This end shield closes the drive end of a servo motor and hangs the motor on its machine by a 110 j6 spigot and four 10 mm holes on a 130 mm circle; outside the spigot nothing may stand in front of the mounting face. Measured back from that face, the frame begins at 12.2 mm, with a 103 mm register and eight M4 threads at radius 60.2 mm, 30 and 60 degrees into each quarter, and a 62 × 17 mm ball bearing begins at 8 mm and must be held both ways. The bearing passes on 730 N radially and 140 N forwards at up to 125 °C, the joints carry 20.3 N m in dusty air, the winding begins 30 mm back inside radius 36 mm and 24 mm back outside it, and 8,000 are needed a year.

The bolt ears decide the process. They are solid and 12.2 mm thick, which a pressure die would fill with pores, so I cast the flange in A356 in a gravity die and turn the fits.

Elsewhere I take metal out. Four pockets, 15 mm deep, leave a 4.2 mm floor, and four diagonal ribs about 20 mm wide tie the bearing boss to the ears. The ribs are cored from behind.

The bearing sits in a 62 H7 bore between a shoulder and a groove for a 2 mm circlip. The boss ends 27.5 mm back, clear of the winding. Behind the plate, a 102.94 mm spigot enters the frame, with a groove 1.2 mm deep that squeezes a 1.5 mm O-ring by a fifth against dust.

The frame screws lie close to the plate's edge, so each gets an open notch 8 mm deep. An M4 head with its washer then stays 3.2 mm below the mounting face.

The part in CadQuery (millimetres):

```python
"""Front flange."""

from math import cos, radians, sin, tan
import cadquery as cq

LEAD_IN = 0.5
FLANGE_W, FLANGE_T, FLANGE_CORNER, FLANGE_DRAFT = 113.7, 12.2, 7.5, 1.5
MOUNT_PCD, MOUNT_HOLE = 130, 10
PILOT_D, PILOT_BORE, PILOT_H = 110, 95, 2.7
RELIEF_R, RELIEF_ANGLE, RELIEF_DEPTH, RELIEF_CORNER = 52, 15, 2, 1.5
NOTCH_R, NOTCH_DEPTH = 4.6, 8
BOSS_D, BOSS_END, BOSS_LIP_D = 71, 27.5, 54
LEDGE_D, STEP_D, STEP_Z = 76, 80, 3.5
RIB_W, RIB_Z = 20, 1.5
EJECTOR_D, EJECTOR_R, EJECTOR_ANGLE, EJECTOR_DEPTH = 6, 43, 6, 0.2
POCKET_Z, POCKET_FLOOR_D = 15, 90
RIB_CORE_R, RIB_CORE, RIB_CORE_Z = 42, (9, 14), 5  # the ribs are hollow from behind
CORE_DRAFT, CORE_FILLET = 3, 0.8
TIE_R = 60.2
TIE_HOLE = 4.5
FRONT_TIES = [quarter + a for quarter in range(0, 360, 90) for a in (30, 60)]
AXIS_H = FLANGE_W / 2
REGISTER = 103
SPIGOT_PLAY = 0.06
FRONT_SPIGOT_L = 7
GLAND_DEPTH = 1.2
GLAND_W = 2
GLAND_FROM_TIP = 2
SEAT_PLAY = 0.02
FRONT_BEARING, FRONT_BEARING_Z = (25, 62, 17, 34, 49, 11.5), 8
CLIP_GROOVE_D = 65
CLIP_GROOVE_W = 2.15


def polar(r, angle):
    return r * cos(radians(angle)), r * sin(radians(angle))


def lean(depth, draft):
    return depth * tan(radians(draft))


def turned(*points):
    """A half section of (radius, z) points, revolved about z."""
    return cq.Workplane("XZ").polyline(points).close().revolve(360, (0, 0, 0), (0, 1, 0))


def rounded_rect(width, height, radius):
    return cq.Sketch().rect(width, height).vertices().fillet(radius)


def gland_from(length):
    """From a spigot's root to its O-ring gland."""
    return length - GLAND_FROM_TIP - GLAND_W


def spigot(z, way, length):
    """The outside of a spigot with its O-ring gland, from its root at z to its tip."""
    r, gland, start = (REGISTER - SPIGOT_PLAY) / 2, REGISTER / 2 - GLAND_DEPTH, gland_from(length)
    steps = [(r, 0), (r, start), (gland, start), (gland, start + GLAND_W), (r, start + GLAND_W), (r, length - LEAD_IN), (r - LEAD_IN, length)]
    return [(radius, z + way * along) for radius, along in steps]


def screw_notch():
    """The notch round the flange screw at 30 degrees: it opens at 45 degrees toward the middle of the side."""
    screw, draft = polar(TIE_R, 30), 2
    r = NOTCH_R + lean(NOTCH_DEPTH, draft)  # at the open face
    out, slope = AXIS_H + 3 - screw[0], polar(r, 225)
    return (
        cq.Workplane("XY")
        .center(*screw)
        .moveTo(0, r)
        .threePointArc(polar(r, 157.5), slope)
        .lineTo(out, slope[1] - out + slope[0])
        .lineTo(out, r)
        .close()
        .extrude(NOTCH_DEPTH, taper=draft)
    )


def pilot_relief():
    """The relief in the pilot that lies along +x."""
    inner, outer, half = RELIEF_R, PILOT_D / 2 + 1, RELIEF_ANGLE / 2
    return (
        cq.Workplane("XY", origin=(0, 0, -PILOT_H))
        .moveTo(*polar(inner, -half))
        .lineTo(*polar(outer, -half))
        .threePointArc((outer, 0), polar(outer, half))
        .lineTo(*polar(inner, half))
        .threePointArc((inner, 0), polar(inner, -half))
        .close()
        .extrude(RELIEF_DEPTH)
        .edges("|Z")
        .edges("<X")
        .fillet(RELIEF_CORNER)
    )


seat, back = (FRONT_BEARING[1] + SEAT_PLAY) / 2, FLANGE_T + FRONT_SPIGOT_L
shoulder, groove = FRONT_BEARING_Z + FRONT_BEARING[2], FRONT_BEARING_Z - CLIP_GROOVE_W
rim = PILOT_BORE / 2 - lean(PILOT_H + RIB_Z, CORE_DRAFT)
boss = BOSS_D / 2 + lean(PILOT_H, CORE_DRAFT)

pockets = (
    turned((boss, 0), (boss + lean(STEP_Z, CORE_DRAFT), STEP_Z), (STEP_D / 2, STEP_Z),
           (STEP_D / 2 + lean(POCKET_Z - STEP_Z, CORE_DRAFT), POCKET_Z), (POCKET_FLOOR_D / 2, POCKET_Z), (rim, RIB_Z), (rim, 0))
    .faces(">Z")
    .edges()
    .fillet(1.2)
)
for a in (45, 135):
    rib = (
        cq.Workplane("XY", origin=(0, 0, POCKET_Z + 1))
        .rect(MOUNT_PCD, RIB_W + 2 * lean(POCKET_Z, CORE_DRAFT))
        .extrude(-POCKET_Z - 2, taper=CORE_DRAFT)
    )
    pockets = pockets.cut(rib.rotate((0, 0, 0), (0, 0, 1), a))

notches = screw_notch().mirror((1, -1, 0), (0, 0, 0), union=True)

# Plate and pilot; behind them spigot and bearing boss
flange = (
    cq.Workplane("XY", origin=(0, 0, FLANGE_T))
    .placeSketch(rounded_rect(FLANGE_W, FLANGE_W, FLANGE_CORNER))
    .extrude(-FLANGE_T, taper=FLANGE_DRAFT)
)
flange = flange.union(
    turned((0, -PILOT_H), (PILOT_D / 2 - LEAD_IN, -PILOT_H), (PILOT_D / 2, LEAD_IN - PILOT_H), (PILOT_D / 2, 0),
           *spigot(FLANGE_T, 1, FRONT_SPIGOT_L), (BOSS_D / 2, back),
           (BOSS_D / 2 - lean(BOSS_END - back, CORE_DRAFT), BOSS_END), (0, BOSS_END))
)
reach = BOSS_D / 2 + 1
flange = flange.edges(
    cq.selectors.BoxSelector((-reach, -reach, back - 0.1), (reach, reach, back + 0.1), boundingbox=True)
).fillet(2 * CORE_FILLET)
flange = flange.faces(">Z").edges().fillet(2 * CORE_FILLET)  # keeps the boss 3 clear of the winding's copper; its plastic former comes nearer, to 2.5

# Cored face: four pockets between four ribs
flange = flange.cut(
    turned((BOSS_D / 2, -PILOT_H), (boss, 0), (LEDGE_D / 2, 0), (LEDGE_D / 2 + 1, RIB_Z), (rim, RIB_Z), (PILOT_BORE / 2, -PILOT_H))
)
flange = flange.cut(pockets)
ejectors = (
    cq.Workplane("XY", origin=(0, 0, RIB_Z))
    .pushPoints([polar(EJECTOR_R, rib + side * EJECTOR_ANGLE) for rib in range(45, 360, 90) for side in (-1, 1)])
    .circle(EJECTOR_D / 2)
    .extrude(EJECTOR_DEPTH, both=True)
)
flange = flange.cut(ejectors)
rib_core = (
    cq.Workplane("XY", origin=(RIB_CORE_R, 0, back))
    .placeSketch(rounded_rect(*RIB_CORE, 2.5))
    .extrude(RIB_CORE_Z - back, taper=CORE_DRAFT)
)
for a in range(45, 360, 90):
    flange = flange.cut(rib_core.rotate((0, 0, 0), (0, 0, 1), a))

# Screw notches, and the reliefs in the pilot beside them
for a in range(0, 360, 90):
    flange = flange.cut(notches.rotate((0, 0, 0), (0, 0, 1), a))
relief = pilot_relief()
for a in FRONT_TIES:
    flange = flange.cut(relief.rotate((0, 0, 0), (0, 0, 1), a))

# Seat 62 H7 for the 6305 bearing, with the groove for a DIN 472 circlip
flange = flange.cut(
    turned((0, -PILOT_H), (seat + LEAD_IN, -PILOT_H), (seat, LEAD_IN - PILOT_H), (seat, groove), (CLIP_GROOVE_D / 2, groove),
           (CLIP_GROOVE_D / 2, FRONT_BEARING_Z), (seat, FRONT_BEARING_Z), (seat, shoulder), (BOSS_LIP_D / 2, shoulder),
           (BOSS_LIP_D / 2, BOSS_END), (0, BOSS_END))
)
flange = (
    flange.copyWorkplane(cq.Workplane("XY", origin=(0, 0, FLANGE_T)))
    .polarArray(MOUNT_PCD / 2, 45, 360, 4)
    .hole(MOUNT_HOLE)
    .pushPoints([polar(TIE_R, a) for a in FRONT_TIES])
    .hole(TIE_HOLE)
)

result = flange
```
